- Job: the middle of a toy truck's wheel. It carries the tyre, turns on a fixed journal and looks like a lorry wheel with its nuts.
- Datum: wheel axis; z = 0 at the hub's inner end, z outward.
- Journal: 9.5 mm across, from z = -0.7 to 14.3. There the underside of a hexagon head begins, 11 mm across flats and 4.5 mm high, which a screwdriver must reach.
- Tyre: its bore is 27 mm. A web inside it lies from z = 10.8 to 12.4, is open inside radius 8.7, and has four 2.55 mm holes on radius 11.3. The tyre's outer face is at z = 19.
- Load: a toy of up to 1 kg on its wheels, and drops from 850 mm onto a hard floor.
- The wheel must spin freely and the tyre must never come off in a child's hands.
- 1,200,000 a year.

The hub has to join a tyre for good and still run loosely on its journal. Moulded ABS does both, since its own studs can be melted into rivets.

- Four 2.4 mm studs pass the tyre's web and are staked behind it, so no loose fastener is needed. A skirt beside them seats on the web at z = 12.4.
- The bore is 9.9 mm at its middle and opens slightly towards both ends. That gives 0.4 mm of play, and lets a core leave each way.
- The barrel ends at z = 14.1, which leaves 0.2 mm under the bolt's head.
- A 15.5 mm well round the head, which is at most 12.7 mm over its corners, leaves room to reach it.
- Eight false wheel nuts on a 21 mm circle fill the face between well and rim. They point outward and so draw straight from the cavity.

The model, in CadQuery:

```python
"""Hub."""

from math import cos, radians, sin, tan
import cadquery as cq

WALL = 1.5
FINE = 0.7
GAP = 0.2
DOWEL = 2.4
JOURNAL = 9.5
JOURNAL_L = 15
HUB_D = 27
HUB_FACE = 18.2
HUB_WELL = 15.5
STUDS = 8
STUD_PCD = 21
HUB_SEAT, HUB_RIM, TYRE_WEB, HUB_PEGS, PEG_R, WHEEL_PLAY, WHEEL_OFF = 12.4, 15.8, 1.6, 4, 11.3, 0.4, 0.7


def polar(r, angle):
    return (r * cos(radians(angle)), r * sin(radians(angle)))


def lean(height, draft):
    return abs(height) * tan(radians(draft))


def spin(profile, centre=(0, 0)):
    """Revolves a profile of (radius, height) or (radius, height, fillet) corners about the vertical through centre."""
    section = cq.Sketch().polygon([(p[0], p[1]) for p in [*profile, profile[0]]])
    for u, v, *fillet in profile:
        if fillet:
            section = section.reset().vertices(cq.NearestToPointSelector((u, v, 0))).fillet(fillet[0])
    return (
        cq.Workplane("XZ", origin=(*centre, 0))
        .placeSketch(section.reset())
        .revolve(360, (0, 0, 0), (0, 1, 0))
    )


r, floor, bore = HUB_D / 2 - 0.3, JOURNAL_L - WHEEL_OFF - GAP, (JOURNAL + WHEEL_PLAY) / 2
hub = spin([(bore + 0.4, 0), (bore + 1.4, 0), (bore + 1.6, floor - WALL), (HUB_WELL / 2 + 1.5, floor - WALL, 0.8),
            (HUB_WELL / 2 + 1.6, HUB_FACE - WALL, 0.4),
            (r - 1.6, HUB_FACE - WALL, 0.4), (r - 1.5, HUB_SEAT), (r - 0.2, HUB_SEAT), (r, HUB_RIM), (r, HUB_FACE, 0.3),
            (HUB_WELL / 2 + 0.3, HUB_FACE, 0.6),
            (HUB_WELL / 2, floor), (bore + 0.25, floor), (bore + 0.08, floor - 0.3), (bore, floor / 2), (bore + 0.08, 0.3)])

# lugs whose studs are staked behind the tyre's web
u0, u1, width = HUB_WELL / 2 + 1, r - 0.5, 2 * 1.35
height = HUB_FACE - 1 - HUB_SEAT
spread = 2 * lean(height, FINE)
lug = (
    cq.Workplane("XY", origin=((u0 + u1) / 2, 0, HUB_SEAT))
    .rect(u1 - u0, width)
    .workplane(offset=height)
    .rect(u1 - u0 + spread, width + spread)
    .loft(ruled=True)
)
seat = HUB_SEAT - TYRE_WEB
head = 1.8 * DOWEL / 2
stake = spin([(0, seat - DOWEL / 2), (head, seat - DOWEL / 2, 0.4 * DOWEL), (head, seat),
              (DOWEL / 2 - lean(TYRE_WEB, FINE), seat), (DOWEL / 2, HUB_SEAT), (0, HUB_SEAT)], (PEG_R, 0))
for k in range(HUB_PEGS):
    angle = k * 360 / HUB_PEGS
    hub = hub.union(lug.rotate((0, 0, 0), (0, 0, 1), angle))
    hub = hub.union(stake.rotate((0, 0, 0), (0, 0, 1), angle))

# moulded wheel nuts
nut = (
    cq.Workplane("XY", origin=(0, 0, HUB_FACE))
    .polygon(6, 2.8 / cos(radians(30)))
    .extrude(0.7, taper=5)
)
tip = spin([(0, HUB_FACE + 0.7), (1.7 / 2, HUB_FACE + 0.7),
            (1.7 / 2 - lean(0.7, 5), HUB_FACE + 1.4, 0.5), (0, HUB_FACE + 1.4)])
nut = nut.union(tip)
for k in range(STUDS):
    hub = hub.union(nut.translate((*polar(STUD_PCD / 2, k * 360 / STUDS), 0)))

result = hub
```
